Needed: 90,000 a year, one for each slot of a motor's stator, to keep the copper off the iron.

- The stack is 125 mm long. A slot runs from 32 to 44.5 mm radius and widens from 6.0 to 10.4 mm between straight teeth; its outer corners have 2.5 mm radius, and its inner ones 0.4.
- Coils are drawn in through a 2.5 mm mouth at the inner end.
- A separate channel of film then closes the mouth. Its legs lie inside the liner and reach to 36.4 mm radius; they must overlap it by about 4 mm.
- The wires run straight for 3 mm past each end of the stack before they bend.
- 155 °C, pulsed supply from a 600 V link; the winding is impregnated with resin.

The liner is a trough that follows the slot's floor and both teeth, open toward the mouth so that the wires can enter. PPSU film withstands 155 °C and folds hot over a form, after a steel-rule die has cut the blank.

The film is 0.25 mm thick, which costs the copper little room. There is 0.05 mm of play to the iron all round, so it slides in; resin fills that later. The outer folds follow the slot's corner radius.

Its legs end at 32.4 mm radius, where the slot's rounded inner corners begin. That leaves the full 4 mm of overlap with the closing channel.

At 131 mm it stands 3 mm out at each end. Wire therefore never lies against the sharp edge of the last sheet, and current has a longer path to creep along.

CAD program (build123d, mm):

```python
"""Slot liner. Folded film, which runs up both teeth to their tips."""

from math import cos, radians, tan
from build123d import *

STACK_L = 125
SLOTS = 18
TOOTH_W = 5.2
SLOT_TOP = 32
SLOT_BOTTOM = 44.5
SLOT_R = 2.5
TIP_R = 0.4
SLOT_ANGLE = 360 / SLOTS
LINER_T, LINER_PLAY, LINER_OUT = 0.25, 0.05, 3  # resin fills the play


def slot_half_width(x, inset=0.0):
    half = radians(SLOT_ANGLE / 2)
    return x * tan(half) - (TOOTH_W / 2 + inset) / cos(half)


def slot_section(top, inset=0.0, top_r=0.0):
    """A slot on the x axis, between teeth of even width."""
    bottom = SLOT_BOTTOM - inset
    with BuildSketch() as slot:
        Polygon((top, -slot_half_width(top, inset)), (bottom, -slot_half_width(bottom, inset)),
                (bottom, slot_half_width(bottom, inset)), (top, slot_half_width(top, inset)), align=None)
        fillet(slot.vertices().group_by(Axis.X)[-1], SLOT_R - inset)
        if top_r:
            fillet(slot.vertices().group_by(Axis.X)[0], top_r)
    return slot.sketch


with BuildPart() as liner:
    with BuildSketch():
        add(slot_section(SLOT_TOP + TIP_R, LINER_PLAY))
        add(slot_section(SLOT_TOP, LINER_PLAY + LINER_T), mode=Mode.SUBTRACT)
    extrude(amount=STACK_L / 2 + LINER_OUT, both=True)

result = liner.part
```
